Needed 1,000 times a year: the link that turns a piston's 8.6 mm upward stroke into the opening of three gripper jaws, 120 degrees apart. Heights are from its lower end, jaws closed. There it seats 2 mm deep in the piston's 14 mm bore, held by an M6 screw that reaches 9.2 mm in, and sealed by a 7 x 1.5 O-ring. A greased 14 mm bronze bush with a rod seal spans 10.6 to 20.6 mm, below a 19 mm chamber; a cover lies at 38.6 mm. Each jaw's sole is at 26.1 mm, with a T-recess 8.2 mm wide and 3 mm deep behind a 4.2 mm throat with 2.5 mm lips. The recess floor starts at radius 16.5 and leans inward at 35 degrees. The part enters from above through 10 mm slots. It carries 1,178 N up, 1,086 N down and, if one jaw stalls, 1,370 N sideways.

Rod and hooks are one piece, so no joint lies between the bush and the side load. I turn it from 16MnCr5 bar, mill the three hooks, and case-harden it. The rod is ground and hard-chromed to 13.96 mm for the seal and bush.

The wings are 7.8 mm wide, to pass the 10 mm slots, and 2.88 mm thick. The 2.8 mm web leaves room in the throat for 0.5 mm root radii. Each wing's edges are chamfered 0.5 mm to clear the recess's corners, which leaves 1.3 mm of bearing a side.

The cover limits the height: at 29.7 mm the top stops 0.3 mm below it when raised. Closed, 3.6 mm of hook is still engaged. The wing's root then sees 316 × 1.35 / (4.4 × 2.88² / 6) = 70 MPa, or 210 MPa if one jaw takes the whole pull.

An 18.88 mm core can lean on the chamber's wall when one jaw stalls. The hooks' tips taper to 6.4 mm, to find their recesses.

CAD program (OpenSCAD, mm):

```openscad
// Wedge.

$fn = 96;
eps = 0.01;

JAWS = 3;
PITCH = 360 / JAWS;
SLOPE = 35;  // of the hooks, from the axis
STROKE = 8.6;  // of the piston
PLAY = 0.04;  // between ground faces and their guides: jaws and rod
HARD_PLAY = 0.12;  // on faces that are milled to size and stay as hardened: hooks and wedge core
BREAK = 0.3;  // broken edges
LEAD_ANGLE = 30;  // lead-ins that a seal passes
DRILL_POINT = 140;
M6 = [6, 1, 5.1];
TAP_ROOM = 1.75;  // pitches of drilled hole under a blind thread
BODY_H = 52;
SOLE_Z = 37.5;
// H7, one bore that seats the rod bush and guides the wedge's core above it
CHAMBER_D = 19;
CHAMBER_Z = 32;
COVER_T = 2;
COVER_Z = BODY_H - COVER_T;
SPIGOT_D = 52;  // H9: centres the gripper on its adapter, and seats the cap
RING_T = 1.5;
RING_GROOVE_D = 53.5;
RING_Z = 4 * (RING_GROOVE_D - SPIGOT_D) / 2;  // the lip under the ring is four groove depths long
CAP_Z = RING_Z + RING_T;
CAP_T = 4.4;
PISTON_Z = CAP_Z + CAP_T;
PISTON_H = 8.5;
ROOF_GAP = 0.5;
ROOF_Z = PISTON_Z + PISTON_H + STROKE + ROOF_GAP;
ROD_D = 14;
ROD_LEAD = 0.7;
BUSH_L = 10;
BUSH_Z = CHAMBER_Z - BUSH_L;
BUSH_FLANGE_T = ROOF_Z - BUSH_Z;
JOINT_SEAL = [7, 1.5, 10, 1.15];  // a face seal: the last two are its counterbore
ROOM = 0.3;  // between faces that pass and don't touch
NOSE_H = COVER_Z - ROOM - SOLE_Z;  // the nose slides under the cover
HOOK_R = 16.5;  // where the floor of the sloping recess meets the sole
HOOK_W = 7.8;
THROAT_W = 4.2;
HOOK_T = 3;
LIP_T = 2.5;
HOOK_SIDE_ROOM = 0.2;
LIP_ROOM = 0.3;
HOOK_FILLET = 0.5;  // in the roots of hook and recess; the wings' edges are chamfered as much, to clear it
WEB_W = THROAT_W - 2 * (HOOK_SIDE_ROOM + HOOK_FILLET);
WELL_DEPTH = BUSH_FLANGE_T - ROOF_GAP;
ROD_SEAT_DEPTH = 2;
WEDGE_Z = PISTON_Z + PISTON_H - WELL_DEPTH - ROD_SEAT_DEPTH;
HEAD_LIFT = 0.5;  // over the chamber's floor when closed
HEAD_Z = CHAMBER_Z + HEAD_LIFT - WEDGE_Z;
WEDGE_H = SOLE_Z + NOSE_H - STROKE - WEDGE_Z;
HEAD_D = 35;
CORE_D = CHAMBER_D - HARD_PLAY;
CORE_FILLET = 2.2;
// from this radius each hook tapers to its tip, which leads it into the recess
TIP_R = 15;
TIP_W = 6.4;
ROD_THREAD = 11;
CHROME_T = 0.01;  // the rod is ground this far under size for its hard chrome
// run-out for the grinding wheel
UNDERCUT_D = 13.5;
UNDERCUT_W = 1;

// How far a seal's lead-in of that length steps back.
function lead(length) = length * tan(LEAD_ANGLE);

// The length of a drill's point.
function point(d) = d / 2 / tan(DRILL_POINT / 2);

// How deep the tap drill's full diameter goes for a blind thread.
function drilled(thread, depth) = depth + TAP_ROOM * thread[1];

// A countersunk blind thread from z = 0 down.
module tapped_hole(thread, depth, sink_d) {
    r = thread[0] / 2;
    core = thread[2] / 2;
    end = drilled(thread, depth);
    rotate_extrude()
        polygon([
            [0, eps], [0, -end - point(thread[2])], [core, -end], [core, -depth],
            [r, -depth], [r, r - sink_d / 2], [sink_d / 2, 0], [sink_d / 2, eps]
        ]);
}

// Square to a hook's slope: y = 0 is the floor of the jaw's recess, whose sole lies at z.
module slope_plane(z) {
    translate([HOOK_R, 0, z])
        rotate([0, -SLOPE, 0])
            rotate([0, 0, -90])
                children();
}

module star() {
    arm = [[0, HOOK_W / 2], [TIP_R, HOOK_W / 2], [HEAD_D / 2, TIP_W / 2]];
    intersection() {
        offset(r = -CORE_FILLET) offset(delta = CORE_FILLET)
            union() {
                circle(d = CORE_D);
                for (k = [0 : JAWS - 1])
                    rotate(k * PITCH)
                        polygon(concat([for (p = arm) [p[0], -p[1]]], [for (i = [2 : -1 : 0]) arm[i]]));
            }
        circle(d = HEAD_D);
    }
}

// Each hook: its back, a groove under each wing for the jaw's lips, and the chamfers of the wings
module hook_cut() {
    groove_h = LIP_T + LIP_ROOM;
    translate([-CORE_D / 2, -HARD_PLAY / 2])
        square(CORE_D);
    for (side = [-1, 1])
        translate([side * (WEB_W + CORE_D) / 2, HARD_PLAY / 2 - HOOK_T - groove_h / 2])
            offset(r = HOOK_FILLET)
                square([CORE_D - 2 * HOOK_FILLET, groove_h - 2 * HOOK_FILLET], center = true);
    for (x = [-1, 1], y = [-1, 1])
        translate([x * HOOK_W / 2, -HOOK_T / 2 + y * (HOOK_T - HARD_PLAY) / 2])
            circle(HOOK_FILLET, $fn = 4);
}

module head() {
    difference() {
        translate([0, 0, HEAD_Z])
            linear_extrude(height = WEDGE_H - HEAD_Z)
                star();
        for (k = [0 : JAWS - 1])
            rotate([0, 0, k * PITCH])
                slope_plane(SOLE_Z - WEDGE_Z)
                    linear_extrude(height = 2 * WEDGE_H, center = true)
                        hook_cut();
    }
}

module piston_rod() {
    rod = (ROD_D - PLAY) / 2 - CHROME_T;
    rotate_extrude()
        polygon([
            [0, 0], [rod - lead(ROD_LEAD), 0], [rod, ROD_LEAD], [rod, HEAD_Z - UNDERCUT_W],
            [UNDERCUT_D / 2, HEAD_Z - UNDERCUT_W], [UNDERCUT_D / 2, HEAD_Z + eps], [0, HEAD_Z + eps]
        ]);
}

// Wedge head with three T-hooks, on its piston rod: case-hardened all over, the rod ground and hard-chromed
difference() {
    union() {
        head();
        piston_rod();
    }

    // Seat of the joint seal and the thread for the piston screw
    translate([0, 0, -eps])
        cylinder(d = JOINT_SEAL[2], h = JOINT_SEAL[3] + eps);
    translate([0, 0, JOINT_SEAL[3]])
        rotate([180, 0, 0])
            tapped_hole(M6, ROD_THREAD - JOINT_SEAL[3], M6[0] + BREAK);
}
```
